In a hand tool that tensions steel band, this block grips the tail and is drawn back by a screw with 10.7 kN. Take X rearward from its front face along the screw's axis, Z up, Y away from the side where the 25.4 mm band enters: a rail 19 mm thick, centred at Z = 0 with its near face at Y = 25, must keep the block from turning; the screw's M12 x 1 end with a 10.6 mm dog point seats at X = 27.5, and a 6 mm spring runs from inside it to a toothed cam. The cam, 24 mm wide and centred at Y = -1.5, turns on a 9 mm pin at X = 13.5, Z = -4.5, needs a stop 12 mm behind that pin, and presses 20.6 kN on a jaw face at X = 13.8, Z = 9.5 that rises rearward at 16.5°; the block may be 50 mm long, works outdoors, and is made 5,000 times a year.

The jaw decides this part. Band enters from the side, so the jaw can be held at one end only, with 20.6 kN acting 14 mm from its root. I give the root a 2.4 mm radius and 11.9 mm of wall behind it, and let the block's back taper out to Y = 35 as a buttress. The peak is still an estimated 1,120 MPa against 1,200 MPa for 42CrMo4 at 42 HRC, so it must be proof tested.

The band slot is 5 mm high and curves upward between radii of 61 and 66 mm, which takes the tail out above the screw. That slot and the cam's 24.5 mm pocket are why I choose investment casting. The rail's groove, the pin's hole and the thread are machined.

The pocket's rear wall is the cam's stop. Behind it 16.5 mm of metal holds the screw's seat and thread. Below the pin 8.5 mm remains, so tear-out in the thinner cheek is about 125 MPa.

The model, in FreeCAD:

```python
"""Slide block."""

import math

import FreeCAD as App
import Part
from FreeCAD import Vector

RAIL_IN = 25
RAIL_H = 19
BLOCK_L, BLOCK_Z0, BLOCK_Z1, BLOCK_R = 42, -17.5, 23, 8
FACE_Y, JAW_Y, FLOOR_Y, BACK_Y = -19, -14.5, 12.5, 19
SLOT_AT, JAW_R, RAMP_R, ROOT_R = (-3.5, 68), 61, 66, 2.4
JAW_END = [(-1, 6), (26.5, 6), (17, 19.5), (9, 19.5), (-1, 11.5)]
JAW_ROOT = [(-1, 6), (34, 6), (22.5, 25), (5, 25), (-1, 19)]
FACET = [(BLOCK_L, -1, 18), (38.5, FACE_Y, -11.5), (32.5, FACE_Y, 10.5)]
PIVOT, PIN_D, PIN_MOUTH = (13.5, -4.5), 9, 10
CAM_Y, POCKET_W, POCKET_L = -1.5, 24.5, 25.5
SADDLE_L, SADDLE_H, SADDLE_Y = 24, 31, 35  # the back tapers to this, as a buttress behind the jaw
SEAT_X, SPRING_WAY = 27.5, 8  # the floor that the screw is tightened on, and the spring's way through it into the screw
GROOVE_W, GROOVE_Y, GROOVE_R = RAIL_H + 0.3, RAIL_IN - 0.6, 4  # straddles the rail
PIN_DEPTH = GROOVE_Y + GROOVE_R - FACE_Y  # runs out into the groove
SHANK_D = 12
FINE_PITCH = 1
FINE_TAPPED = BLOCK_L - SEAT_X - 1.5 * FINE_PITCH

ALONG_Y = Vector(0, 1, 0)


def edges_at(shape, y):
    """The edges that lie in the X-Z plane at y."""
    return [e for e in shape.Edges if all(abs(v.Y - y) < 1e-3 for v in e.Vertexes)]


def slot_drum(radius, floor_r=0):
    """The band slot's walls are two such drums about one centre."""
    x, z = SLOT_AT
    drum = Part.makeCylinder(radius, FLOOR_Y - FACE_Y, Vector(x, FACE_Y, z), ALONG_Y)
    if floor_r:
        drum = drum.makeFillet(floor_r, edges_at(drum, FLOOR_Y))
    return drum


def gripper_pocket():
    """Open to the front, the underside and the band slot."""
    pocket = Part.makeBox(
        POCKET_L, POCKET_W, 4 * BLOCK_Z1, Vector(0, CAM_Y - POCKET_W / 2, -3 * BLOCK_Z1)
    )
    corners = [
        e for e in pocket.Edges if e.BoundBox.XMin > POCKET_L - 0.1 and e.BoundBox.ZLength > BLOCK_Z1
    ]
    return pocket.makeFillet(1, corners).cut(slot_drum(RAMP_R - 1))


def rounded_wire(corners, radii, y):
    """A closed X-Z outline at y, with a radius for each corner, 0 for a sharp one."""
    points = [Vector(x, y, z) for x, z in corners]
    count = len(points)
    starts, mids, ends = [], [], []
    for i, point in enumerate(points):
        back = (points[i - 1] - point).normalize()
        ahead = (points[(i + 1) % count] - point).normalize()
        half = back.getAngle(ahead) / 2
        inward = (back + ahead).normalize()
        reach = radii[i] / math.tan(half)
        starts.append(point + back * reach)
        mids.append(point + inward * (radii[i] / math.sin(half) - radii[i]))
        ends.append(point + ahead * reach)

    edges = []
    for i in range(count):
        if radii[i]:
            edges.append(Part.Arc(starts[i], mids[i], ends[i]).toShape())
        edges.append(Part.LineSegment(ends[i], starts[(i + 1) % count]).toShape())
    return Part.Wire(edges)


def rounded_section(length, height, radius, x, y, z):
    x0, x1 = x - length / 2, x + length / 2
    z0, z1 = z - height / 2, z + height / 2
    return rounded_wire([(x0, z0), (x1, z0), (x1, z1), (x0, z1)], [radius] * 4, y)


def jaw_section(corners, y):
    top = max(z for x, z in corners)
    return rounded_wire(corners, [5 if z == top else 0 for x, z in corners], y)


def block_casting():
    height, mid_z = BLOCK_Z1 - BLOCK_Z0, (BLOCK_Z0 + BLOCK_Z1) / 2
    blank = Part.makeLoft(
        [
            rounded_section(BLOCK_L, height, BLOCK_R, BLOCK_L / 2, FACE_Y, mid_z),
            rounded_section(BLOCK_L, height, BLOCK_R, BLOCK_L / 2, BACK_Y, mid_z),
            rounded_section(SADDLE_L, SADDLE_H, 3, BLOCK_L / 2, SADDLE_Y, 0),
        ],
        True,
        True,
    )
    blank = blank.makeFillet(4, edges_at(blank, BACK_Y))
    blank = blank.makeFillet(1, edges_at(blank, SADDLE_Y))

    jaw = Part.makeLoft([jaw_section(JAW_END, JAW_Y), jaw_section(JAW_ROOT, FLOOR_Y)], True, True)
    floor = Part.makeCylinder(2 * BLOCK_L, 1, Vector(0, FLOOR_Y, 0), ALONG_Y)
    jaw = jaw.common(slot_drum(JAW_R)).fuse(floor)
    # the floor's own rim is a full circle, with a single vertex
    root = [e for e in edges_at(jaw, FLOOR_Y) if len(e.Vertexes) > 1]
    jaw = jaw.makeFillet(ROOT_R, root).common(blank)
    jaw = jaw.makeFillet(0.8, edges_at(jaw, JAW_Y))

    a, b, c = (Vector(*point) for point in FACET)
    normal = (c - a).cross(b - a).normalize()
    casting = blank.cut(Part.makeCylinder(100, 100, a, normal))
    facet_rim = [
        e
        for e in casting.Edges
        if e.BoundBox.YLength > 0.1
        and all(abs((v.Point - a).dot(normal)) < 1e-3 for v in e.Vertexes)
    ]
    casting = casting.makeFillet(3, facet_rim).cut(slot_drum(RAMP_R, ROOT_R))
    casting = casting.makeFillet(1, edges_at(casting, FACE_Y))
    return casting.fuse(jaw).removeSplitter().cut(gripper_pocket())


groove = Part.makeBox(BLOCK_L, SADDLE_Y, GROOVE_W, Vector(0, GROOVE_Y, -GROOVE_W / 2))
groove = groove.makeFillet(GROOVE_R, [e for e in groove.Edges if e.BoundBox.XLength > BLOCK_L / 2])

pivot = Vector(PIVOT[0], FACE_Y, PIVOT[1])
block = (
    block_casting()
    .cut(groove)
    .cut(Part.makeCylinder(PIN_D / 2, PIN_DEPTH, pivot, ALONG_Y))
    .cut(Part.makeCone(PIN_MOUTH / 2, 0, PIN_MOUTH / 2, pivot, ALONG_Y))
)
for diameter, depth in (
    (SHANK_D, FINE_TAPPED),
    (SHANK_D - FINE_PITCH, BLOCK_L - SEAT_X),
    (SPRING_WAY, BLOCK_L - POCKET_L + 1),
):
    block = block.cut(
        Part.makeCylinder(diameter / 2, depth, Vector(BLOCK_L, 0, 0), Vector(-1, 0, 0))
    )

result = block
Part.show(result)
```
